A robot's hollow plastic head needs a support that stands on its torso frame. The head doesn't turn. Teachers steady the robot by it, so reckon with 50 N sideways at 290 mm.

Heights count from the waist; depths count backward from the rear face of the frame's upright steel web. The web is 3 mm thick and ends at 184. It has two 3.4 mm holes, 11 mm to the left of the middle, at 166 and 178. Screws can be driven only from the front. Behind the web, from 10 mm to each side of the middle outward, the shoulder drives leave as little as 4 mm free.

The head comes in two halves, left and right, that close on the support from both sides. Their two common screws, 2.9 mm, run across at height 219, depth 30, and at height 272, depth 36. Inside, the neck is about 42 mm wide and open from depth 7 to 55. A camera lead also passes there.

Dry indoor use; 3,000 a year.

The head's screws run across and the frame's run fore and aft, so the support needs two faces at a right angle. One bend in a laser-cut steel blank gives both, with no tool to pay for.

The foot lies on the web's rear face and is tapped M3 at both holes, because nobody can hold a nut behind it. The blade stands in the robot's middle and leans back to the head's screws, for which it has 3.4 mm holes.

The sideways push bends the blade across its thin side. At the web's top edge the moment is 50 × 0.106 = 5.3 N m, and the blade is 21 mm wide across its lean. In 3 mm sheet that gives about 170 MPa, against a yield of 355. In 2 mm it would be about 380, and the post would stay bent.

A flat blade leaves the neck free on both sides for the lead. The post is zinc-plated.

CAD program (build123d, mm):

```python
"""Neck post. x runs to the robot's left, y backward and z up from the waist.
The web's rear face is y = -28; the head's screws are given by their height and how far they lie ahead of y = 0."""

import math
from dataclasses import dataclass, replace
from build123d import *

HEAD_SCREWS = [(219, -2), (272, -8)]
SHEET = 3
WEB_Y = -28
FRAME_TOP = 184
NECK_SCREWS = [(11, 166), (11, 178)]
THREADS = {2: (0.4, 2.2), 2.5: (0.45, 2.9), 3: (0.5, 3.4), 4: (0.7, 4.5), 5: (0.8, 5.5), 12: (0.75, 12.2)}
HEADS = {"Cap": {2: (3.8, 2), 3: (5.5, 3), 4: (7, 4)}, "Button": {2.5: (4.7, 1.4), 3: (5.7, 1.65), 4: (7.6, 2.2), 5: (9.5, 2.75)},
         "Sunk": {2.5: (5.6, 1.55), 3: (6.72, 1.86), 4: (8.96, 2.48)}, "Tapping": {2.2: (4.2, 1.8), 2.9: (5.5, 2.4), 3.5: (6.6, 2.9)}}  # ISO 4762, 7380, 10642, 7049


def turned(*points, at=(0, 0)):
    """A solid of revolution about z through (radius, z) points."""
    face = Face(Wire.make_polygon([(r, 0, z) for r, z in points]))
    return Solid.revolve(face, 360, Axis.Z).moved(Pos(*at) * Rot(0, 0, 37))


def outline(points, r=0.0, z=0.0):
    """A closed outline with rounded corners; a point's third number is its own radius."""
    face = Face(Wire.make_polygon([(p[0], p[1], z) for p in points]))
    for p in points:
        if radius := p[2] if len(p) > 2 else r:
            face = face.fillet_2d(radius, [face.vertices().sort_by_distance((p[0], p[1], z))[0]])
    return face


def block(x0, x1, y0, y1, z0, z1):
    return Solid.make_box(x1 - x0, y1 - y0, z1 - z0, Plane((x0, y0, z0)))


def one(shape):
    """The result of a boolean as one shape."""
    solids = shape.solids()
    return solids[0] if len(solids) == 1 else Compound(list(solids))


def ring(bore, od, z0, z1, at=(0, 0)):
    return turned((bore / 2, z0), (od / 2, z0), (od / 2, z1), (bore / 2, z1), at=at)


@dataclass
class Cut:
    """A machined feature, whose tool comes down the z of its place.
    drill, ream, tap, sink (countersunk) and bore go in by depth; face, slot and spigot clear that much above their floor."""
    kind: str
    place: Location
    d: float
    depth: float
    length: float = 0  # of a slot, along its y
    cored: float = 0  # the hole that a bore starts from
    blind: bool = False  # a reamed hole that keeps the point of its drill

    def solid(self):
        r, tip = self.d / 2, math.tan(math.radians(31))
        if self.kind == "slot":
            return self.place * block(-r, r, -self.length / 2, self.length / 2, 0, self.depth)
        if self.kind == "face":
            return self.place * ring(0, self.d, 0, self.depth)
        if self.kind == "spigot":
            return self.place * ring(self.d, self.d + 4, 0, self.depth)
        if self.kind == "bore":
            return self.place * ring(0, self.d, -self.depth, 1)
        if self.kind == "ream":
            core, deep = round(self.d - 0.2, 1) / 2, self.depth + 0.6
            return self.place * turned((0, 1), (r, 1), (r, -self.depth), *([(core, -self.depth), (core, -deep), (0, -deep - core * tip)] if self.blind else [(0, -self.depth)]))
        if self.kind == "tap":
            core, deep = r - THREADS[self.d][0] / 2, self.depth + 2 * THREADS[self.d][0]
            return self.place * turned((0, 1), (r, 1), (r, -self.depth), (core, -self.depth), (core, -deep), (0, -deep - core * tip))
        if self.kind == "sink":
            top, r = HEADS["Sunk"][self.d][0] / 2, THREADS[self.d][1] / 2
            return self.place * turned((0, 0.4), (top + 0.4, 0.4), (r, r - top), (r, -self.depth), (0, -self.depth))
        return self.place * turned((0, 1), (r, 1), (r, -self.depth), (0, -self.depth - r * tip))

    def mirrored(self, plane):
        at = Plane(self.place)
        return replace(self, place=Location(Plane(*(reflected(v, plane) for v in (at.origin, at.x_dir, at.z_dir)))))


def reflected(v, plane):
    return v - plane.z_dir * 2 * v.dot(plane.z_dir)


def bend_between(length):
    """A quarter bend about z from +x to +y, its inside radius one thickness."""
    return one(ring(2 * SHEET, 4 * SHEET, 0, length) & block(0, 9, 0, 9, -1, length + 1))


def pierced(face, rounds):
    return face.cut(*[Pos(x, y) * Face(Wire.make_circle(d / 2)) for x, y, d in rounds]).face()


def neck_faces():
    """The neck post's flats: blade (y, z) and foot (x, z)."""
    root, low, top = WEB_Y + 2 * SHEET, NECK_SCREWS[0][1] - 6, HEAD_SCREWS[1][0] + 7
    blade = outline([(root, low), (-10, low, 4), (14, 200, 10), (15, top, 6), (0, top, 6), (-10, 205, 10), (root + 2, FRAME_TOP), (root, FRAME_TOP)])
    foot = outline([(1.5 * SHEET, low), (19, low, 3), (19, FRAME_TOP, 3), (1.5 * SHEET, FRAME_TOP)])
    return pierced(blade, [(-ahead, z, THREADS[3][1]) for z, ahead in HEAD_SCREWS]), foot


def neck_cuts():
    return [Cut("tap", Pos(x, WEB_Y, z) * Rot(90, 0, 0), 3, SHEET + 1.5) for x, z in NECK_SCREWS]


blade, foot = neck_faces()
box = foot.bounding_box()
with BuildPart() as post:
    extrude(Plane.YZ.offset(-SHEET / 2) * blade, SHEET, dir=(1, 0, 0))
    add(Pos(1.5 * SHEET, WEB_Y + 2 * SHEET, box.min.Y) * Rot(0, 0, 180) * bend_between(box.size.Y))
    extrude(Plane.XZ.offset(-WEB_Y) * foot, SHEET, dir=(0, 1, 0))
    add([cut.solid() for cut in neck_cuts()], mode=Mode.SUBTRACT)

result = post.part
```
